- Middle section of a mist cannon's barrel. It guides the fan's air and hangs from one side on a tilting joint.
- Datum: tilt axis crossing barrel axis; s toward the mouth, y toward the joint.
- Joint disc: 82 mm across, from y = 84 to 101, with three radial M4 threads at y = 91. Six M4 screw heads, on a 60 mm circle, stand out of its inner face to y = 80. The arm's collar, which does not tilt, begins at y = 104.
- Fan motor: 50 mm across, 300 W, four M3 on a 30 mm circle, seated at s = -46. Its impeller runs in a 128 mm bore and ends at s = -70.
- Motor controller, 46 mm wide: two M3, 58 mm apart, at s = 40.
- Nozzle's cap: closes the pod at s = 122 with a 71.6 mm spigot and three radial M3 at s = 115.
- An 8 mm liquid tube and three thin leads arrive along the tilt axis. The tube's union is 14 mm across, from y = 39 to 84.
- Inlet section joins at s = -72 with four M4 on a 140 mm circle; mouth section at s = 109 with three M4 on 116 mm.
- Wet; a hand may push the mouth with 100 N.
- 40 a year, no moulds.

Duct, motor pod, vanes and neck would be a dozen pieces if built up, with air leaking at each joint. Sintered in PA12 they are one, and no mould is needed.

A 78 mm pod lies in the duct and hides motor and controller from the air stream. Behind the impeller five vanes, 3 mm thick, straighten the swirl and hold the pod. The sixth place is taken by a hollow strut, 44 x 20 mm outside, which brings tube and leads in from the tilt axis.

The motor sits on a 4 mm bulkhead. Six 9 mm holes in it and six of 8 mm in the pod's wall let some fan air flow back over the controller and motor.

The neck is 100 mm across and takes the joint's disc in an 82.3 mm socket, held by three radial screws. The push of 100 N at the mouth hardly loads so wide a ring. M4 inserts go into the thick rear rim, where a 3 mm wall would not hold them.

CAD program (CadQuery, mm):

```python
"""Barrel body. The middle of the duct, with the neck, the vanes and the pod that carries the fan's motor, its controller and the nozzle."""

from math import cos, radians, sin
import cadquery as cq

FLANGE_PCD = 60
MOUNT_Z = 19
SHELL_T = 3
FACE_Y = 107
CORE_T = 4
CORE_Y = 113
TILT_FACE_Y = CORE_Y + CORE_T - MOUNT_Z
TRUNNION_D = 82
TRUNNION_T = 14
NECK_D = 100
NECK_FLARE = (8, 56, 86)
UNION_D = 14
SWIVEL_Y = (39, 84)
SEAMS = (-66, 18, 101)
SEAM_W = 4
BARREL_R = (82, 81, 80, 79)
DUCT_R, POD_R, POD_S, BULKHEAD_S, BODY_S = 64, 39, (-68, 122), (-46, -42), (-72, 109)
GUARD_PCD = 140
NOSE_PCD = 116
FAN_PCD = 30
VANES = 6
ESC_S = 40
ESC_PITCH = 58
COOLING_PCD = 58
COOLING_S = 75
CLEAR = {3: 3.4, 4: 4.5, 5: 5.5, 6: 6.6, 8: 9, 10: 11, 12: 12.5}


def ring(pcd, count, first=0):
    """Points on a pitch circle."""
    return [(pcd / 2 * cos(radians(first + k * 360 / count)), pcd / 2 * sin(radians(first + k * 360 / count))) for k in range(count)]


def rounds(d, span, spots=((0, 0),), plane="XY"):
    return cq.Workplane(plane).workplane(offset=span[0]).pushPoints(spots).circle(d / 2).extrude(span[1] - span[0])


def radial(angle, z):
    """A plane on the barrel's axis whose normal points outwards."""
    return cq.Plane((0, 0, z), (0, 0, 1), (cos(radians(angle)), sin(radians(angle)), 0))


ALONG_Y = "ZX"  # spots are (z, x), spans run along y

(s0, s1), (rear, middle, front), g = BODY_S, SEAMS, SEAM_W / 2
_, r1, r2, r3 = BARREL_R
socket = TILT_FACE_Y - TRUNNION_T

body = (
    cq.Workplane("XZ")
    .polyline([
        (DUCT_R, s0), (78.3, s0), (78.3, rear + g), (r1, rear + g), (r2, middle - g), (77, middle - g), (77, middle + g), (r2, middle + g), (r3, front - g),
        (75.8, front - g), (75.8, s1), (72.5, s1), (72.5, 95), (76, 89), (76.5, 27), (74, 23), (74, 13), (77, 9), (77.5, -42), (DUCT_R, -60),
    ])
    .close()
    .revolve(360, (0, 0), (0, 1))
)

wider, root, waist = NECK_FLARE
neck_profile = (
    cq.Sketch()
    .polygon([
        (0, 50), (NECK_D / 2 + wider, 50), (NECK_D / 2 + wider, root), (NECK_D / 2, waist),
        (NECK_D / 2, FACE_Y - 5), (0, FACE_Y - 5), (0, 50),
    ])
    .vertices(cq.selectors.NearestToPointSelector((NECK_D / 2, waist, 0)))
    .fillet(30)
)
neck = (
    cq.Workplane("ZY")
    .placeSketch(neck_profile)
    .revolve(360, (0, 0), (0, 1))
    .cut(rounds(2 * 76.5 - 6, (-60, 60)))
)
body = body.union(neck).union(rounds(2 * POD_R, POD_S))

vanes = (
    cq.Workplane("XY")
    .workplane(offset=-60)
    .polarArray((POD_R - 2 + 78.5) / 2, 90 + 360 / VANES, 360 - 2 * 360 / VANES, VANES - 1)
    .rect(78.5 - (POD_R - 2), 3)
    .extrude(55)
)
# hollow strut for the leads and the tube
strut = cq.Workplane(ALONG_Y).workplane(offset=POD_R - 4).rect(44, 20).extrude(78 - (POD_R - 4)).edges("|Y").fillet(9.5)
passage = cq.Workplane(ALONG_Y).workplane(offset=POD_R - 8).rect(32, 12).extrude(socket - (POD_R - 8)).edges("|Y").fillet(5.5)
body = (
    body.union(vanes)
    .union(strut)
    .cut(rounds(2 * (POD_R - SHELL_T), (POD_S[0], BULKHEAD_S[0])))
    .cut(rounds(2 * (POD_R - SHELL_T), (BULKHEAD_S[1], POD_S[1])))
    .cut(passage)
    .cut(rounds(UNION_D + 0.3, (SWIVEL_Y[0], socket), plane=ALONG_Y))  # seat of the rotary union
    .cut(rounds(TRUNNION_D + 0.3, (socket, FACE_Y), plane=ALONG_Y))
    .cut(rounds(FLANGE_PCD + 10, (socket - 5, socket), plane=ALONG_Y))
)

for x, z in ring(2, 3, 60):
    spoke = cq.Plane((0, socket + TRUNNION_T / 2, 0), (0, 1, 0), (x, 0, z))
    body = body.cut(rounds(CLEAR[4], (0, NECK_D), plane=spoke)).cut(rounds(8, (NECK_D / 2 - 4, NECK_D), plane=spoke))

body = body.cut(rounds(CLEAR[3], BULKHEAD_S, ring(FAN_PCD, 4, 45)))
body = body.cut(rounds(9, BULKHEAD_S, ring(COOLING_PCD + 1, 6, 30)))  # air from behind the fan flows back over controller and motor
for angle in range(0, 360, 60):
    body = body.cut(rounds(8, (POD_R - 5, POD_R + 1), plane=radial(angle, COOLING_S)))

esc_x = (24 + POD_R - 2) / 2
esc_pads = (
    cq.Workplane("XY")
    .workplane(offset=ESC_S - 10)
    .pushPoints([(-esc_x, 0), (esc_x, 0)])
    .rect(POD_R - 2 - 24, 10)
    .extrude(10)
)
body = body.union(esc_pads).cut(rounds(4, (ESC_S - 7, ESC_S), ring(ESC_PITCH, 2)))

lug_x = NOSE_PCD / 2 - 6
lug = (
    cq.Workplane("XY")
    .workplane(offset=s1 - 6)
    .moveTo((lug_x + 74.5) / 2, 0)
    .rect(74.5 - lug_x, 12)
    .extrude(6)
    .edges("|Z and <X")
    .fillet(5)
)
for angle in range(0, 360, 120):
    body = body.union(lug.rotate((0, 0, 0), (0, 0, 1), angle))
    body = body.cut(rounds(CLEAR[3], (POD_R - 5, POD_R + 1), plane=radial(angle + 60, POD_S[1] - 7)))
body = body.cut(rounds(CLEAR[4], (s1 - 6, s1), ring(NOSE_PCD, 3)))
body = body.cut(rounds(5, (s0, s0 + 9), ring(GUARD_PCD, 4, 45)))

result = body
```
